- Two spring blades hold samples on a microscope's stage. Each needs a pivot that lets it swing 70 degrees aside by hand and cannot be pulled out.
- Datum: top of the stage, on the pivot's axis.
- Stage: cast aluminium, 4.5 mm thick, with a 4.00 mm through hole. The underside is open during assembly. Mains parts lie below, so little liquid may pass.
- Blade: 0.4 mm thick, 7 mm wide, with a 3.2 mm hole. Its underside sits 7 mm above the stage.
- Blade's screw: knurled, M3, with 4 mm of thread under its seat.
- Load: the blade presses with up to 1.3 N, 48 mm from the axis, which tips the pivot with 62 N mm.
- Wiped with 70% ethanol, touched daily, 5 to 40 °C.
- 4,000 a year.

This is a small round part with a shoulder, a groove and a thread, so it is turned from free-cutting brass. Chrome plating protects it from hands and ethanol.

The shank is 3.96 mm in a 4.00 mm hole. That lets it turn freely but leaves only 0.04 mm for a spill to creep through. The 6.5 mm head covers the hole and sets the blade 7 mm above the stage.

Below the stage, a groove 3.2 mm in diameter and 0.7 mm wide takes an E-ring, which keeps the post in and goes on from the side. About 0.4 mm of end play remains, so the ring does not bind.

The M3 thread is 4.5 mm deep, and the screw uses 3.6 mm of it. The drilled hole ends 1 mm above the shoulder, so the shank stays solid. Tipping stresses it by only 62 / 6.1 = 10 MPa.

The model, in build123d:

```python
"""Clip post. Heights count from the table under the microscope, so the datum, the top of the stage, is at z = 53."""

from build123d import *

UP = (0, 0, 1)
HANG = (Align.CENTER, Align.CENTER, Align.MAX)
CUT = Mode.SUBTRACT
PITCH = {2: 0.4, 2.5: 0.45, 3: 0.5, 4: 0.7, 5: 0.8}
EDGE = 0.3
PLAY = 0.04


def at(x, y, z, out=UP):
    """A place on a face that looks toward out."""
    return Plane((x, y, z), z_dir=out).location


STAGE_Z = 53
CEILING_Z = 48.5
CLIP_Z = 60
CLIP_GROOVE = CEILING_Z - 1


def bore(places, d, depth, lead=1):
    with Locations(*[p * Pos(0, 0, lead) for p in places]):
        Cylinder(d / 2, depth + lead, align=HANG, mode=CUT)


def tap(places, d, depth, lead=1):
    """A blind tapped hole, drilled three pitches deeper."""
    bore(places, d, depth, lead)
    bore(places, d - PITCH[d], depth + 3 * PITCH[d], 0)


def turned(z, outside, inside=(), edge=EDGE):
    """Revolves steps (diameter, up to z) that start at z; a pair of diameters is a cone. Outside corners are chamfered."""
    def steps(rows, z):
        for d, top in rows:
            d0, d1 = d if isinstance(d, tuple) else (d, d)
            yield from (Vector(d0 / 2, z), Vector(d1 / 2, top))
            z = top
    ring = [*steps(outside, z), *list(steps(inside or [(0, outside[-1][1])], z))[::-1]]
    ring, points = [p for p, q in zip(ring, ring[1:] + ring[:1]) if p != q], []
    for a, p, b in zip(ring[-1:] + ring, ring, ring[1:] + ring[:1]):
        u, v = (p - a).normalized(), (b - p).normalized()
        sharp = edge and p.X and u.cross(v).Z > 0.99 and min((p - a).length, (b - p).length) > 2.5 * edge
        points += [p - u * edge, p + v * edge] if sharp else [p]
    with BuildSketch(Plane.XZ) as section:
        Polygon(*points, align=None)
    revolve(section.sketch, Axis.Z)


def clip_post_blank():
    with BuildPart() as blank:
        turned(CLIP_GROOVE - 1.3, [(4 - PLAY, CLIP_GROOVE), (3.2, CLIP_GROOVE + 0.7), (4 - PLAY, STAGE_Z), (6.5, CLIP_Z)], edge=0.15)
    return blank.part


with BuildPart() as post:
    add(clip_post_blank())
    tap([at(0, 0, CLIP_Z)], 3, 4.5)

result = post.part
```
